Each joint of a small camera gimbal runs on two ball bearings, whose inner rings are clamped along the shaft by a nut. This part keeps the inner rings apart.
- Shaft 4.99 mm.
- Inner rings 5 mm inside and 5.9 mm outside; from the face of the rear ring, the front ring's face lies at 2.7 mm.
- A wave spring, 6.6 mm inside, surrounds the part and must not touch it. It is 3.7 mm long when free, and parts the outer rings with 5 N at 2.7 mm.
- The outer rings are bonded in a hub of 7075 aluminium under a 5 N preload, which must hold from -10 to 76 °C.
- The nut has an M5 x 0.5 thread and is tightened to 0.03 N m.
- 1,500 a year.

The preload depends on the distance between the inner rings compared with that between the outer rings. The hub sets the outer one, so I make the sleeve of the hub's own alloy, and both grow alike with heat.

It is a plain ring, 2.7 mm long, turned and then ground on an end face, because ends that aren't parallel would tilt the inner rings. The length matters less: the spring sets the preload before the outer rings are bonded, and 0.05 mm of length changes it by only 0.05 x 5/(3.7 - 2.7) = 0.25 N. The bore of 5.05 mm slides over the shaft with 0.06 mm of play. The outside of 6 mm backs the full face of the inner rings and leaves 0.3 mm to the spring.

The nut presses with about 0.03/(0.2 x 0.005) = 30 N. On 8.2 mm² that is under 4 MPa, so the thin wall is no concern.

CAD program (CadQuery, mm):

```python
"""Bearing sleeve. Of the hub's alloy, so that heat doesn't change the preload."""

import cadquery as cq

HUB_L = 5.3
WEB = 1
BEARING_W = 2.5
BEARING_FLANGE_W = 0.6
BEARING_FLOAT = 0.2
SLEEVE_BORE = 5.05
SLEEVE_D = 6
BEARING_FRONT = HUB_L + BEARING_FLANGE_W
BEARING_REAR = -WEB - BEARING_FLOAT - BEARING_FLANGE_W
SLEEVE_L = BEARING_FRONT - BEARING_REAR - 2 * BEARING_W

result = (
    cq.Workplane("XY")
    .circle(SLEEVE_D / 2)
    .circle(SLEEVE_BORE / 2)
    .extrude(SLEEVE_L)
)
```
